A 450 g battery rides over a drone's heat sink in this holder, which also presents two power plugs to their sockets as the belly is fitted. From the tether's axis (x aft) and the top of the heat sink's 2 mm plastic lid: M3 threads lie under the lid at x -35.5 and 41.5, y ±33.5; the battery, 130 × 44 × 36 mm, is centred at x 45; the lid ends at x 50, and behind it a rib of the belly at x 107, its top 2 mm up, carries the holder's rear end; two straps cross it 42 mm up, at x 20 and 84, with M3 screws at y ±27.5; the plugs stand 24.2 mm up at x -43, y ±9, on flanges of 30 × 15 × 3 mm, and must float 0.6 mm each way under a keeper with 2.2 mm screws at y ±20.3. The four M3 screws also pass a 100 N tether pull from heat sink to lid, which may reach 60 °C. One serves each of 100 craft a year.

Battery and plugs share one base here, so the plugs' places depend on one piece. Sintered PA12 forms tray, posts and bridge together without a mould.

The battery lies on a 2 mm floor inside a rim 7 mm high, with 0.3 mm of play. Feet lift the tray 2 mm, level with the rib under its rear end, so an air gap parts the battery from the warm lid.

At the feet the ears are 3 mm thick. Each front foot passes 27 N of the tether's pull and each rear one 23 N, as the tether's axis lies nearer the front, and holes of 4.8 mm take brass sleeves that keep the screws tight when the nylon is warm.

Four posts, 8 mm across, bring threaded inserts up to the straps. In front, three 2 mm walls carry a seat for the plugs, with slots for their leads. The walls at its sides and rear stand 0.6 mm off the flanges, so each plug can shift to find its socket. They rise 3.2 mm over the seat, which keeps the keeper from pinching the 3 mm flanges.

The model, in build123d:

```python
"""Battery tray. It stands on feet, so that air parts the pack from the cooler's lid. z = 0 is the underside of its floor, 2 mm over the lid's top."""

from build123d import *

UP = (Align.CENTER, Align.CENTER, Align.MIN)
SIDES = (1, -1)
INSERT_HOLE, INSERT_L, INSERT_BOSS = 4, 4, 9  # brass heat-set insert M3
M3_LIMITER = (4.8, 3.2, 7)
PILOT = 1.7
TAPPING_BOSS = 5.6
PLAY = 0.3  # between a printed piece and its neighbour
ARM_Z = 279  # middle of the arms
WALL = 2
BELLY_FLOOR = 185
COOLER_X = (-42, 48)
COOLER_H = 20.5
LEDGE_SCREWS = [(x, s * 33.5) for x in (-35.5, 41.5) for s in SIDES]
LEDGE_Z = BELLY_FLOOR + COOLER_H
SADDLE_Z = LEDGE_Z + WALL
SPAR = 15
CLAMP_BASE = 2
SHELF_Z = ARM_Z - SPAR / 2 - CLAMP_BASE  # top of the lower plate
PCB = 1.6
LONG_POST = 12
POWER_Z = SHELF_Z - LONG_POST - PCB
MATE_AT = (-43, 9)
MATE = (28, 13, 13)
MATE_PITCH = 16
MATE_PLUG_L = 10
MATE_GAP, MATE_FLOAT, MATE_FLANGE, MATE_FLANGE_T = 1.2, 0.6, 1, 3  # the gap lies within the contacts' wipe, and lets the belly's seam close first
MATE_PLACES, PLUG_END_Z = [(MATE_AT[0], s * MATE_AT[1]) for s in (-1, 1)], POWER_Z - MATE[2] - MATE_GAP - MATE_PLUG_L  # converter, battery
BRIDGE_T, BRIDGE_WEB, LEAD_SLOT = 3, 5, 6  # holds both plugs, so that they mate as the belly goes on
BRIDGE_EYE_AT, BRIDGE_EYE = (-40, 221), 9
KEEPER_Z = PLUG_END_Z + MATE_FLANGE_T + 0.2
KEEPER_SCREW_Y = 20.3
TRAY_FOOT = 2
TRAY_T = 2
TRAY_EAR_T = 3
TRAY_RIM = 7
TRAY_Z = SADDLE_Z + TRAY_FOOT
BATTERY_X = 45
BATTERY = (130, 44, 36)
STRAP_X = (20, 84)
STRAP_Y = 27.5
PAD_FITTED = 2
STRAP_Z = TRAY_Z + TRAY_T + BATTERY[2] + PAD_FITTED


def shifted(places, x, y=0):
    return [(x + u, y + v) for u, v in places]


def posts(places, diameter, low, high, mode=Mode.ADD, on=Plane.XY):
    """Round posts, or holes, from low to high, in the piece that is being built."""
    with Locations(*[on.location * Pos(u, v, low) for u, v in places]):
        Cylinder(diameter / 2, high - low, align=UP, mode=mode)


def holes(places, diameter, low, high, on=Plane.XY):
    posts(places, diameter, low, high, Mode.SUBTRACT, on)


def block(x, y, z, mode=Mode.ADD):
    """A block between limits, in the piece that is being built."""
    with Locations((sum(x) / 2, sum(y) / 2, sum(z) / 2)):
        Box(abs(x[1] - x[0]), abs(y[1] - y[0]), abs(z[1] - z[0]), mode=mode)


def slots(length, width, places, low, high, on=Plane.XY):
    """Round-ended slots along x, from low to high, in the piece that is being built."""
    with BuildSketch(on.offset(low)) as row:
        with Locations(*places):
            SlotOverall(length, width)
    extrude(row.sketch, high - low, mode=Mode.SUBTRACT)


def about(middle, size):
    return (middle - size / 2, middle + size / 2)


def insert_holes(places, face, way=-1):
    """Holes for heat-set inserts in a face, which they enter upward (1) or downward (-1)."""
    holes(places, INSERT_HOLE, *sorted((face, face + way * (INSERT_L + 1.5))))


ALL = (-400, 400)
ALONG_Y = Plane((0, 0, 0), (1, 0, 0), (0, 1, 0))
STRAP_PLACES = [(x, s * STRAP_Y) for x in STRAP_X for s in SIDES]
KEEPER_SCREWS = [(MATE_AT[0], s * KEEPER_SCREW_Y) for s in SIDES]

(length, width, _), ears = BATTERY, [x for x, _ in LEDGE_SCREWS]
foot, front, seat, top = INSERT_BOSS - 1, BATTERY_X - length / 2 - PLAY, PLUG_END_Z - TRAY_Z, KEEPER_Z - TRAY_Z
room_x, room_y = about(MATE_AT[0], MATE[0] + 2 * (MATE_FLANGE + MATE_FLOAT)), MATE_AT[1] + MATE[1] / 2 + MATE_FLANGE + MATE_FLOAT
ear_y = (room_y, LEDGE_SCREWS[0][1] + foot / 2)
with BuildPart() as tray:
    with BuildSketch():
        with Locations((BATTERY_X, 0)):
            RectangleRounded(length + 2 * (PLAY + 1.5), width + 2 * (PLAY + 1.5), 1.5)
    extrude(amount=TRAY_T + TRAY_RIM)
    with BuildSketch():
        with Locations(*[((min(ears) + max(ears)) / 2, s * sum(ear_y) / 2) for s in SIDES]):
            RectangleRounded(max(ears) - min(ears) + foot, ear_y[1] - ear_y[0], 2)
        with Locations(*[(x, 0) for x in STRAP_X]):
            SlotCenterToCenter(2 * STRAP_Y, foot, rotation=90)
    extrude(amount=TRAY_EAR_T)
    posts(LEDGE_SCREWS, foot - PLAY, -TRAY_FOOT, 0)
    posts(STRAP_PLACES, foot, 0, STRAP_Z - TRAY_Z)
    block(about(BATTERY_X, length + 2 * PLAY), about(0, width + 2 * PLAY), (TRAY_T, ALL[1]), Mode.SUBTRACT)
    block((min(ears), BATTERY_X), (WALL, room_y), (TRAY_T + 2, ALL[1]), Mode.SUBTRACT)  # way for the battery's leads
    with BuildSketch():
        with Locations((BATTERY_X + 15, 0)):
            RectangleRounded(30, width - 14, 4)
    extrude(amount=TRAY_T, mode=Mode.SUBTRACT)
    for y, height in ((-room_y - WALL / 2, top), (0, seat), (room_y + WALL / 2, top)):  # the plugs' bridge: three walls with their feet, seat and web
        block((room_x[0], front), about(y, WALL), (0, height))
        block((COOLER_X[0] - WALL, COOLER_X[0] + WALL), about(y, WALL), (-TRAY_FOOT, 0))
    block(room_x, about(0, 2 * room_y), (seat - BRIDGE_T, seat))
    block((room_x[1], room_x[1] + WALL), about(0, 2 * room_y), (seat - BRIDGE_WEB, top))
    posts(KEEPER_SCREWS, TAPPING_BOSS, seat - BRIDGE_WEB, top)
    slots(MATE[0] + MATE_PITCH, LEAD_SLOT, shifted(MATE_PLACES, -MATE_PITCH / 2 - 1), seat - BRIDGE_T, seat)
    holes([(BRIDGE_EYE_AT[0], TRAY_Z - BRIDGE_EYE_AT[1])], BRIDGE_EYE, -room_y - WALL, room_y + WALL, ALONG_Y)  # way for the thin leads
    holes(KEEPER_SCREWS, PILOT, top - 6, top)
    holes(LEDGE_SCREWS, M3_LIMITER[0], -TRAY_FOOT, TRAY_EAR_T)
    insert_holes(STRAP_PLACES, STRAP_Z - TRAY_Z)

result = tray.part
```
